Needed: the front body of a fibre-optic attenuator, 300,000 a year. It latches into an LC port and snaps onto the rear body. Distances run back from the nose; heights are from the optical axis.

- Port: nose 4.42–4.52 mm square; bore 3.0–3.2 mm, 3.3–3.5 deep; latch plane at 8.5–8.7; shoulders 4.2–4.4 wide, tops at 5.0–5.1, releasing below 4.3.
- Hub inside: hexagon flange 2.5 mm across flats, 60° front cone, 1.7 mm across at 3.15. It seats on the cone, may not turn, and slides back 0.85 mm.
- Rear body butts at 12.0. Its brass spigot, 3.0 mm across, reaches forward to 7.5. Two side barbs, 4.4 mm across and 1.3 wide, catch at 9.25.
- A thumb-driven arm presses the latch down from height 6.7 at 12.8. Stop below: height 2.24, 12.2 to 14.5.
- Pull 40 N; side knock 10 N at 26.5; 500 matings; −40 to +75 °C.

A latch and a snap in one small body call for a tough resin, so this is injection-moulded PPSU, which yields near 7% strain.

The latch leaf is 3.3 mm wide and 0.46 mm thick at its thinnest. A stiffer lever carries on to 13.5 mm, with a bump under the pressing arm. Its heel, at height 4.6, drops 2.37 mm to the stop. That lowers the shoulders about 0.9 mm, where 0.72 is needed, at roughly 3.5% strain. Cycling must show whether it takes a set.

Inside, a cone seats the hub and a hexagon 2.65 mm across flats stops it turning.

The barbs run along grooves in the side walls. Slits 7.3 mm long, above and below, let the rear end spread as two arms. Each barb then catches 0.29 mm behind a window's edge, and 40 N bears at 53 MPa. The play there is 0.15 mm; the knock is to be tested.

CAD program (CadQuery, mm):

```python
"""Plug housing."""

from math import cos, radians, sin, tan
import cadquery as cq

DRAFT, EDGE, CORNER, LEAD_IN = 0.5, 0.15, 0.3, 0.1
PLUG_L, NOSE, NOSE_R, NOSE_CHAMFER = 12, 4.47, 0.4, 0.3
NOSE_BORE, NOSE_DEPTH = 3.05, 3.4
LATCH_W, LATCH_ANGLE, ROOT_FROM, ROOT_TO, ROOT_TOP, SLOT = 3.3, 14, 1.3, 4.4, 3.4, 0.72
SWEEP_FROM, SWEEP_R, SWEEP_ANGLE = 3.5, 6.5, 25  # the leaf's back sweeps up from the root, and eases into the lever's
LATCH_PLANE, SHOULDER_W, SHOULDER_TOP, SHOULDER_T = 8.6, 4.3, 5.02, 0.8
RAMP_FROM, RAMP_TO, RAMP_R, SHOULDER_R = 7, 8.15, 1.2, 0.8
LEVER_W, LEVER_KNEE, LEVER_TIP = 2.3, (9.3, 5.55), (13.5, 6.3)
BUMP_AT, BUMP_R = (12.8, 6.2), 0.3  # under the trigger's very tip, and 0.2 clear of it at rest
BELLY_FROM, BELLY = 6.2, 0.52  # the lever's section starts under the leaf, and leads the melt on
HEEL = 4.6  # the heel lands on the neck once the shoulders are under the ledge
PAD_AT, PAD_D, PAD_DEPTH = (10, 4.95), 0.8, 0.1
CATCH_AT, CATCH_L, CATCH_W = 9.4, 1.1, 1.5
HEX_LEAD, HEX_FLARE = 0.5, 15  # turns the hub's flange into its pocket
SIDE_RELIEF, ROOF_RELIEF = 1.7, 1.3  # a groove thins each wall between stout corners; the barbs run along those in the sides
RELIEF_R, RELIEF_T, RELIEF_L = 0.3, 0.3, 7.6
SLIT_W, SLIT_R = 0.7, 0.25  # a slit under the latch
SLIT_L = 7.3  # it and its twin in the back part the housing into two arms, which spring over the barbs
SOCKET_L = 12
NECK_L = 2.5
SPIGOT_D = 3
SPIGOT_PLAY = 0.05
FERRULE_OUT = 4.95
REACH, FLOAT = 10.4, 0.85  # tip to latch plane, unmated; the core slides back, so that the cord's spring presses both end faces
HUB_TIP = 1.7
HUB_CONE = 30
FLANGE_L, FLANGE_AF, FLANGE_PLAY, SEAT_LAND = 3.5, 2.5, 0.15, 0.2  # the flats are those of the hexagon bar
SEAM_X = SOCKET_L + NECK_L
NOSE_X = SEAM_X + PLUG_L
TIP_X = NOSE_X - LATCH_PLANE + REACH
HUB_X = TIP_X - FERRULE_OUT
SPIGOT_X = HUB_X - FLANGE_L - FLOAT


def under_latch(back):
    """Height of the latch's underside, so far behind the nose."""
    return NOSE / 2 + SLOT + (back - ROOT_TO) * tan(radians(LATCH_ANGLE))


def sweep(angle):
    """Point on the sweep of the leaf's back, so many degrees from the root."""
    return (-SWEEP_FROM - SWEEP_R * sin(radians(angle)), ROOT_TOP + SWEEP_R * (1 - cos(radians(angle))))


def make_shoulders():
    """Two rounded ears, a step below the lever's back: an arched ramp in front, a square face behind."""
    under = SHOULDER_TOP - SHOULDER_T
    side = (
        cq.Workplane("XY")
        .polyline([(-RAMP_FROM, under - CORNER), (-RAMP_FROM, under), (-RAMP_TO, SHOULDER_TOP), (-LATCH_PLANE, SHOULDER_TOP), (-LATCH_PLANE, under)])
        .close()
        .extrude(SHOULDER_W / 2, both=True)
        .edges(cq.selectors.NearestToPointSelector((-RAMP_TO, SHOULDER_TOP, 0)))
        .fillet(RAMP_R)
    )
    plan = (
        cq.Workplane("XY", origin=(-LATCH_PLANE, 0, 0))
        .box(LATCH_PLANE - RAMP_FROM, 2 * SHOULDER_TOP, SHOULDER_W, centered=(False, False, True))
        .edges("|Y and >X")
        .fillet(SHOULDER_R)
        .edges("|Y and <X")
        .fillet(EDGE)
    )
    return (
        side.intersect(plan)
        .edges()
        .filter(lambda e: abs(e.Center().z) > LATCH_W / 2 and min(e.startPoint().y, e.endPoint().y) > under + 0.01)
        .fillet(LEAD_IN)
    )


def make_nose_bore():
    """The room for the host adapter's guide tube."""
    return (
        cq.Workplane("YZ", origin=(-NOSE_DEPTH, 0, 0))
        .circle(NOSE_BORE / 2)
        .workplane(offset=NOSE_DEPTH)
        .circle(NOSE_BORE / 2 + NOSE_DEPTH * tan(radians(DRAFT)))
        .loft()
    )


def make_hub_pocket():
    """The plug housing's inside: cone seat, hexagon for the flange, bore for the spigot"""
    face, step, bore_r = HUB_X - NOSE_X, SPIGOT_X - NOSE_X + CORNER, (SPIGOT_D + SPIGOT_PLAY) / 2
    seat = -NOSE_DEPTH - SEAT_LAND
    seat_r = HUB_TIP / 2 + (face - seat) * tan(radians(HUB_CONE))
    cone_l = (SPIGOT_D - HUB_TIP) / 2 / tan(radians(HUB_CONE))
    mouth_r = bore_r + (PLUG_L + step) * tan(radians(DRAFT))

    hex_af = FLANGE_AF + FLANGE_PLAY
    hex_d = hex_af / cos(radians(30))
    flare_d = (hex_af + 2 * HEX_LEAD * tan(radians(HEX_FLARE))) / cos(radians(30))
    hexagon = cq.Workplane("YZ", origin=(step + HEX_LEAD, 0, 0)).polygon(6, hex_d).extrude(PLUG_L)
    flare = (
        cq.Workplane("YZ", origin=(step, 0, 0))
        .polygon(6, flare_d)
        .workplane(offset=HEX_LEAD)
        .polygon(6, hex_d)
        .loft()
    )
    hub = (
        cq.Workplane("XY")
        .polyline([(-NOSE_DEPTH, 0), (-NOSE_DEPTH, seat_r), (seat, seat_r), (face - cone_l, SPIGOT_D / 2), (step, SPIGOT_D / 2), (step, 0)])
        .close()
        .revolve(360, (0, 0, 0), (1, 0, 0))
    )
    bore = (
        cq.Workplane("XY")
        .polyline([(step, 0), (step, bore_r), (EDGE - PLUG_L, mouth_r), (-PLUG_L, mouth_r + EDGE), (-PLUG_L, 0)])
        .close()
        .revolve(360, (0, 0, 0), (1, 0, 0))
    )
    pocket = hexagon.union(flare).intersect(hub).union(bore)

    insets = (0, RELIEF_L * tan(radians(DRAFT)))
    sides = [  # round floors: a barb bears beside the stout corners, not on the middle of the web
        cq.Sketch()
        .circle(NOSE / 2 - RELIEF_T - inset)
        .rect(SIDE_RELIEF - 2 * inset, NOSE, mode="i")
        .vertices()
        .fillet(RELIEF_R - inset)
        for inset in insets
    ]
    roof = [
        cq.Sketch()
        .rect(NOSE - 2 * RELIEF_T - 2 * inset, ROOF_RELIEF - 2 * inset)
        .vertices()
        .fillet(RELIEF_R - inset)
        for inset in insets
    ]
    for mouth, end in (sides, roof):
        relief = (
            cq.Workplane("YZ", origin=(-PLUG_L, 0, 0))
            .placeSketch(mouth, end.moved(cq.Location(cq.Vector(0, 0, RELIEF_L))))
            .loft()
        )
        pocket = pocket.union(relief)

    # two fins on the same core pin form the slits
    slit_end = SLIT_W / 2 - SLIT_L * tan(radians(DRAFT))
    slit = (
        cq.Workplane("XZ")
        .polyline([(-PLUG_L, -SLIT_W / 2), (SLIT_L - PLUG_L, -slit_end), (SLIT_L - PLUG_L, slit_end), (-PLUG_L, SLIT_W / 2)])
        .close()
        .extrude(NOSE / 2, both=True)
        .edges("|Y and >X")
        .fillet(SLIT_R)
    )
    return pocket.union(slit)


plug = (
    cq.Workplane("XY")
    .box(PLUG_L, NOSE, NOSE)
    .translate((-PLUG_L / 2, 0, 0))
    .edges("|X")
    .fillet(NOSE_R)
    .faces(">X")
    .edges()
    .chamfer(NOSE_CHAMFER)
)

# latch: a root, and a leaf that sweeps up over a round-ended slot
sweep_end = sweep(SWEEP_ANGLE)
leaf = (
    cq.Workplane("XY")
    .moveTo(-SWEEP_FROM, ROOT_TOP)
    .threePointArc(sweep(SWEEP_ANGLE / 2), sweep_end)
    .lineTo(-LATCH_PLANE, SHOULDER_TOP - CORNER)
    .lineTo(-LATCH_PLANE, under_latch(LATCH_PLANE))
    .lineTo(-ROOT_TO, under_latch(ROOT_TO))
    .lineTo(-ROOT_TO, NOSE / 2)
    .lineTo(-LATCH_PLANE, NOSE / 2)
    .lineTo(-LATCH_PLANE, 0)
    .lineTo(-ROOT_FROM, 0)
    .lineTo(-ROOT_FROM, ROOT_TOP)
    .close()
    .extrude(LATCH_W / 2, both=True)
    .edges(cq.selectors.NearestToPointSelector((-ROOT_FROM, ROOT_TOP, 0)))
    .fillet(CORNER)
    .edges(cq.selectors.BoxSelector((-ROOT_TO - 0.01, 0, -0.1), (-ROOT_TO + 0.01, ROOT_TOP, 0.1)))
    .fillet(CORNER)
)

# lever: it carries the leaf's back on; a bump for the trigger, a heel, and a shallow round mark in its flank
knee, tip = ((-back, high) for back, high in (LEVER_KNEE, LEVER_TIP))
heel_from = ROOT_TO + (HEEL - under_latch(ROOT_TO)) / tan(radians(LATCH_ANGLE))
sweep_tangent = (-cos(radians(SWEEP_ANGLE)), sin(radians(SWEEP_ANGLE)))
lever = (
    cq.Workplane("XY")
    .spline([sweep_end, knee], tangents=[sweep_tangent, (tip[0] - knee[0], tip[1] - knee[1])])
    .lineTo(*tip)
    .lineTo(tip[0], HEEL)
    .lineTo(-heel_from, HEEL)
    .lineTo(-LATCH_PLANE, under_latch(LATCH_PLANE))
    .lineTo(-BELLY_FROM, under_latch(BELLY_FROM) - BELLY)
    .lineTo(BELLY - BELLY_FROM, under_latch(BELLY_FROM))
    .close()
    .extrude(LEVER_W / 2, both=True)
    .edges("|Z and <Y")
    .fillet(CORNER)
)
bump = cq.Workplane("XY").center(-BUMP_AT[0], BUMP_AT[1]).circle(BUMP_R).extrude(LEVER_W / 2, both=True)
pad = (
    cq.Workplane("XY", origin=(-PAD_AT[0], PAD_AT[1], -LEVER_W / 2))
    .circle(PAD_D / 2)
    .extrude(PAD_DEPTH, both=True)
)
plug = plug.union(leaf).union(lever.union(bump)).cut(pad).union(make_shoulders())

# a window in each side wall takes a barb of the sleeve holder
window = (
    cq.Workplane("XY", origin=(CATCH_L / 2 - CATCH_AT, 0, 0))
    .box(CATCH_L, CATCH_W, NOSE)
    .edges("|Z")
    .fillet(LEAD_IN)
)
plug = plug.cut(window).cut(make_nose_bore()).cut(make_hub_pocket())

result = plug
```
